Design the beam that carries one motor of a folding quadcopter. Measure from the upright pivot axis, outward along the beam.

- Clamps and catches grip a round 16 mm outside diameter. The root clamp covers −7 to 29 mm.
- A 4 mm sleeve passes upright through the beam at 0 and must stop it from twisting.
- The motor axis is at 281 mm. Its mount has an end wall at 264 mm, with a 1 mm rubber flange between wall and beam.
- The tip of an M3 screw enters from above at 248 mm, to keep the motor level.
- Three 3 mm motor leads run inside, past the sleeve.
- Thrust is 11 N upward at the motor. The beam's own bending may lift the motor by 1.5 mm at most.
- No more than 30 g. No carbon or glass laminate.
- 16,000 a year, used outdoors.

With the outside fixed at 16 mm, only material and wall are left to choose. Drawn 7075-T6 with a 0.6 mm wall weighs 22 g at 270 mm length; a 1 mm wall would weigh 36 g and miss the limit. Beyond the root clamp the bend is 11 × 252³ / (3 × 71,700 × 862) = 0.95 mm.

The tube runs from −7 to 263 mm, flush with the root clamp and 1 mm short of the mount's wall. A 4 mm hole goes through both walls at the pivot. It sits where bending is greatest, yet the nominal stress there is only about 41 MPa. The 3.1 mm hole at 248 mm is in the upper wall alone, since only a screw tip enters it. Both are drilled in one jig, because any angle between them would tilt the motor.

The 14.8 mm bore leaves 5.4 mm on each side of the sleeve for the leads. The sawn tube is brushed free of burrs and anodised black.

CAD program (CadQuery, mm):

```python
"""Arm tube. The pivot sleeve passes through it and the tip of the mount's cross screw enters its upper wall, so that the motor pad stays level."""

import cadquery as cq

ARM_REACH = 281  # pivot to motor axis
TUBE_D, TUBE_WALL, TUBE_L, TUBE_BACK = 16, 0.6, 270, 7
SLEEVE_D = 4
CROSS_SCREW_X = -33
CROSS_TIP_HOLE = 3.1

arm = (
    cq.Workplane("YZ")
    .workplane(offset=-TUBE_BACK)
    .circle(TUBE_D / 2)
    .circle(TUBE_D / 2 - TUBE_WALL)
    .extrude(TUBE_L)
)
sleeve_hole = cq.Workplane("XY").circle(SLEEVE_D / 2).extrude(TUBE_D, both=True)
cross_tip_hole = (
    cq.Workplane("XY")
    .center(ARM_REACH + CROSS_SCREW_X, 0)
    .circle(CROSS_TIP_HOLE / 2)
    .extrude(TUBE_D)
)

result = arm.cut(sleeve_hole).cut(cross_tip_hole)
```
